Wheel body for the small castors of a garden robot. Two go on each machine, 20,000 a year.

Measured from the wheel's middle plane and axis, in mm:

- Turns on a fixed 6 mm stainless pin
- Runs between two fork legs 30 apart
- Carries a soft tyre, 80 across and 26 wide, at least 3 thick in its middle, which must never come off
- Rolls at 0.5 m/s, so about 120 rpm
- Carries 18 N in normal running and 108 N at worst
- Lives in wet grass and grit, and nobody will grease it

At 120 rpm the pin's surface slides at under 40 mm/s. Even if only the middle 10 mm of the bore carried the 108 N, the pressure would be 1.8 MPa. Plain nylon on stainless steel runs dry at that, so there is no bearing to buy or to rust.

The bore is 6.25 in the middle and widens to 6.5 at the ends. That is the mould's draft, and it gives grit a way out. The hub is 28.6 long, 0.7 short of each fork leg.

A 3 mm web with six ribs on each side joins hub and rim. All of it mirrors about the middle plane, where the mould parts, so both halves draw freely.

The rim is 72 across, which leaves 4 mm for the tyre in its middle. The tyre is moulded on and wraps round both edges of the rim, which lie 1.5 mm inside its own width, so that it can't walk off sideways.

The model, in CadQuery:

```python
"""Castor wheel."""

import math
import cadquery as cq

CASTOR_W = 26
CASTOR_RIM = 36
CASTOR_AXLE = 6
FORK_GAP = 30


def lean(length, degrees):
    return abs(length) * math.tan(math.radians(degrees))


def turned(*profile):
    """The (r, z) outline revolved about z."""
    return cq.Workplane("XZ").polyline(profile).close().revolve(360, (0, 0, 0), (0, 1, 0))


def castor_rim():
    edge = CASTOR_W / 2 - 1.5
    return [(CASTOR_RIM - 2.6, -edge), (CASTOR_RIM - 0.3, -edge), (CASTOR_RIM, 0), (CASTOR_RIM - 0.3, edge), (CASTOR_RIM - 2.6, edge), (CASTOR_RIM - 2.9, 0)]


def castor_hub():
    """The boss and its bore, both drafted from the middle toward the ends."""
    hub = FORK_GAP / 2 - 0.7
    bore = (CASTOR_AXLE + 0.25) / 2
    boss = 12.6 / 2
    bore_end = bore + lean(hub, 0.5)
    boss_end = boss - lean(hub, 1)
    return [(bore, 0), (bore_end, -hub), (boss_end, -hub), (boss, 0), (boss_end, hub), (bore_end, hub)]


rib_start, rib_end = 5, CASTOR_RIM - 1.5

web = cq.Workplane("XY").circle(CASTOR_RIM - 1.5).circle(rib_start).extrude(1.5, both=True)

ribs = (
    cq.Workplane("XY")
    .polarArray((rib_start + rib_end) / 2, 0, 360, 6)
    .rect(rib_end - rib_start, 2)
    .extrude(9, taper=0.6)
)

wheel = (
    turned(*castor_rim())
    .union(web)
    .union(turned(*castor_hub()))
    .union(ribs)
    .union(ribs.mirror("XY"))
)

result = wheel
```
